The first gear of a small hand drive sits on the motor's shaft and should reduce the speed by about 3.4 to 1. Its partner is a brass spur wheel: 37 teeth, module 0.4, 20 degrees, profile shift -0.4, on an axis 9.6 mm away. Measured from the shaft's end, the wheel's teeth lie from 0.1 mm beyond it to 2.5 mm back. The shaft is 2 mm thick, with a flat 0.8 mm from its axis over the last 5 mm. It gives 16 mN m at peak and runs at 12,700 rpm, in grease, in both directions. On one side the housing's wall is 3.2 mm from the shaft's axis, and behind the shaft's end there is 0.5 mm of room. 100 a year.

A ratio of 3.4 against 37 teeth asks for 11 teeth. So few would be undercut at 20 degrees, which needs a profile shift of at least 0.36; I give +0.4. That also balances the wheel's -0.4, so the axes stay 9.6 mm apart. The tips come to 5.52 mm across and clear the wall by 0.44 mm.

It turns more than three times as often as the wheel, so it gets the harder material: 42CrMo4, turned, hobbed and blackened. The tooth force is only 16 / 2.2 = 7 N. The width of 3.5 mm, flush with the shaft's end, lies wholly on the flat and covers 2.5 mm of the wheel. A 1.6 mm pilot is broached to a D of 2.04 mm. The flat carries the torque, and the 0.02 mm all round takes retaining compound. At the tooth roots 0.84 mm of wall remains.

CAD program (build123d, mm):

```python
"""Motor pinion. z runs along the shaft's axis, from the pinion's motor side at 0 to the shaft's end at 3.5."""

import math
from build123d import *

PLAY = 0.04
MODULE, PRESSURE_ANGLE, SHIFT, BACKLASH = 0.4, 20, 0.4, 0.03
PINION_Z = 11
PINION_W = 3.5
SHAFT_D = 2
SHAFT_FLAT = 0.8
PINION_PILOT = 1.6


def polar(r, degrees, centre=(0, 0)):
    return centre[0] + r * math.cos(math.radians(degrees)), centre[1] + r * math.sin(math.radians(degrees))


def broken(*corners):
    """A lathe's contour (diameter, z) from corners (diameter, z, chamfer), each with its chamfer cut."""
    points = []
    for i, (d, z, *edge) in enumerate(corners):
        here = Vector(d / 2, z)
        near = [Vector(c[0] / 2, c[1]) for c in (corners[i - 1], corners[(i + 1) % len(corners)])]
        points += [here + (p - here).normalized() * edge[0] for p in near] if edge else [here]
    return [(2 * p.X, p.Y) for p in points]


def half_section(contour):
    return Face(Wire.make_polygon([(d / 2, 0, z) for d, z in contour]))


def tip_d(teeth, shift):
    return MODULE * (teeth + 2 + 2 * shift)


def gear(teeth, shift):
    """An involute spur gear, with a tooth on +x."""
    alpha, pitch = math.radians(PRESSURE_ANGLE), MODULE * teeth / 2
    base, tip, root = pitch * math.cos(alpha), tip_d(teeth, shift) / 2, pitch + MODULE * (shift - 1.25)
    thickness = MODULE * (math.pi / 2 + 2 * shift * math.tan(alpha)) - BACKLASH

    def flank(r, side, n):
        roll = math.acos(min(base / r, 1))
        return polar(r, 360 * n / teeth + side * math.degrees(thickness / 2 / pitch + math.tan(alpha) - alpha - math.tan(roll) + roll))

    edges = []
    for n in range(teeth):
        rise, fall = ([flank(r, side, n) for r in (root, (root + tip) / 2, tip)] for side in (-1, 1))
        edges += [Edge.make_three_point_arc(*rise), Edge.make_line(rise[2], fall[2]), Edge.make_three_point_arc(*fall[::-1]), Edge.make_line(fall[0], flank(root, -1, n + 1))]
    return Face(Wire(edges))


MOTOR_PINION = broken((PINION_PILOT, PINION_W), (tip_d(PINION_Z, SHIFT), PINION_W), (tip_d(PINION_Z, SHIFT), 0), (PINION_PILOT, 0))


def hob(teeth, shift, z0, z1):
    """Cuts the tooth gaps between z0 and z1 out of the blank."""
    gaps = Face(Wire.make_circle(tip_d(teeth, shift)), [gear(teeth, shift).outer_wire()])
    extrude(Plane.XY.offset(z0) * gaps, amount=z1 - z0, dir=(0, 0, 1), mode=Mode.SUBTRACT)


def pinion_bore():
    # A broached D for the motor's flatted shaft, with room for the retaining compound
    return Circle((SHAFT_D + PLAY) / 2).face().split(Plane.YZ.offset(SHAFT_FLAT + PLAY / 2), Keep.BOTTOM)


bore = pinion_bore()
with BuildPart() as pinion:
    revolve(half_section(MOTOR_PINION), Axis.Z)
    extrude(bore, amount=PINION_W, mode=Mode.SUBTRACT)
    hob(PINION_Z, SHIFT, 0, PINION_W)

result = pinion.part
```
